One end of a ball screw must be held both radially and axially on a stage's base; this housing does it. The screw's axis is 30.5 mm above a flat pad 78 mm wide. The pad has four M5 threads, 17 mm apart along the axis and 65 mm across, and two 5 mm dowels standing 6 mm proud, midway between them. Inside go two angular contact bearings, 32 mm outside and 18 mm long together, and on the motor side a 28 x 4 mm seal. A cover plate with a 2 mm spigot clamps the outer rings with 10 kN through four M4 screws on a 31 mm square, and must stay 0.4 mm off the housing. The carriage passes 56.5 mm above the pad. Axial load is 968 N in service and about 2.5 kN in a crash. 400 a year are needed.

The bearing seat must be true to the sole, so both are cut in one set-up from 6061-T6 bar.

The 32 mm bore is 19.6 mm deep. Bearings and spigot together take 20 mm, which gives the 0.4 mm gap and makes sure that the plate presses on the rings. Behind them a shoulder with a 27 mm bore carries the clamp force: 10 kN on 232 mm² is 43 MPa. The seal's seat is cut from the other face, 4.3 mm deep, which leaves a shoulder 4.1 mm thick and makes the housing 28 mm long.

The body is 44 mm wide and ends 4.5 mm below the carriage. Its feet are 12 mm thick. The root radius of 6.2 mm stops just short of the M5 heads.

In a crash, 2.5 kN at 30.5 mm height pulls the farther two screws with about 1.6 kN each. Reamed holes fit the dowels, so the housing returns to its place after service.

The part in CadQuery (millimetres):

```python
"""Fixed housing. The origin is on the screw's axis, halfway along the housing and 30.5 above its sole; x points away from the motor, and z up.
AXIS_Z and PAD_Z are heights above the base's underside."""

import cadquery as cq

PITCH = {2.5: 0.45, 3: 0.5, 4: 0.7, 5: 0.8, 6: 1, 8: 1.25, 10: 1.5, 12: 1.75}  # ISO metric coarse
CLEARANCE = {2.5: 2.9, 3: 3.4, 4: 4.5, 5: 5.5, 6: 6.6, 10: 11}
LEAD_IN = 0.5
DOWEL_FREE = (5.03, 7, 8)  # diameter, depth, drilled depth
AXIS_Z = 44.5
PAD_Z = 14
SCREW_BEARING = (15, 32, 9, 20.4)  # 7002: bore, outside, width, inner ring
HOUSING_HALF, HOUSING_TOP, FOOT_HALF, FOOT_H, FOOT_Y = 22, 21.5, 38, 12, 32.5
FIXED_L_HOUSING = 28
SHOULDER_BORE = 27
FIXED_HOLES, FIXED_DOWELS = [(x, y) for x in (-8.5, 8.5) for y in (-FOOT_Y, FOOT_Y)], [(0, -FOOT_Y), (0, FOOT_Y)]
FOOT_SCREW = (5, 20)  # diameter, length
RETAINER_SPIGOT = 2
RETAINER_GAP = 0.4  # the spigot meets the outer rings first, and its screws clamp them
RETAINER_HOLES = [(a, b) for a in (-15.5, 15.5) for b in (-15.5, 15.5)]
RETAINER_TAP = (4, 9, 11)  # diameter, depth, drilled depth
SEAL_D = 28
SEAL_SEAT = 4.3
FIXED_SEAT = 2 * SCREW_BEARING[2] + RETAINER_SPIGOT - RETAINER_GAP


def blind(body, face, points, hole, core):
    """Tapped or reamed holes and their core drillings, sunk from a face's workplane."""
    d, depth, drilled = hole
    body = body.copyWorkplane(face).pushPoints(points).hole(d, depth)
    return body.copyWorkplane(face).pushPoints(points).hole(core, drilled)


end, sole = FIXED_L_HOUSING / 2, PAD_Z - AXIS_Z
front = cq.Workplane("YZ", origin=(end, 0, 0))
underside = cq.Workplane(cq.Plane(origin=(0, 0, sole), xDir=(1, 0, 0), normal=(0, 0, -1)))

foot = (
    cq.Workplane("XY", origin=(0, 0, sole))
    .box(FIXED_L_HOUSING, 2 * FOOT_HALF, FOOT_H, centered=(True, True, False))
    .edges("|X and >Z")
    .fillet(1)
)
housing = (
    cq.Workplane("XY", origin=(0, 0, sole))
    .box(FIXED_L_HOUSING, 2 * HOUSING_HALF, HOUSING_TOP - sole, centered=(True, True, False))
    .edges("|X and >Z")
    .fillet(3)
    .union(foot)
)
# the inside corners between the foot and the housing
housing = (
    housing.edges("|X")
    .edges(
        cq.selectors.BoxSelector(
            (-1, -HOUSING_HALF - 1, sole + FOOT_H - 0.5),
            (1, HOUSING_HALF + 1, sole + FOOT_H + 0.5),
        )
    )
    .fillet(6.2)
)

# seal seat, shoulder and bearing seat, with a lead-in at each mouth
bore = (
    cq.Workplane("XY")
    .polyline([
        (-end, 0),
        (-end, SEAL_D / 2 + LEAD_IN),
        (-end + LEAD_IN, SEAL_D / 2),
        (-end + SEAL_SEAT, SEAL_D / 2),
        (-end + SEAL_SEAT, SHOULDER_BORE / 2),
        (end - FIXED_SEAT, SHOULDER_BORE / 2),
        (end - FIXED_SEAT, SCREW_BEARING[1] / 2),
        (end - LEAD_IN, SCREW_BEARING[1] / 2),
        (end, SCREW_BEARING[1] / 2 + LEAD_IN),
        (end, 0),
    ])
    .close()
    .revolve(360, (0, 0, 0), (1, 0, 0))
)
housing = housing.cut(bore)

housing = blind(housing, front, RETAINER_HOLES, RETAINER_TAP, RETAINER_TAP[0] - PITCH[RETAINER_TAP[0]])
housing = housing.copyWorkplane(underside).pushPoints(FIXED_HOLES).hole(CLEARANCE[FOOT_SCREW[0]], FOOT_H)
housing = blind(housing, underside, FIXED_DOWELS, DOWEL_FREE, round(DOWEL_FREE[0] - 0.2, 1))

result = housing
```
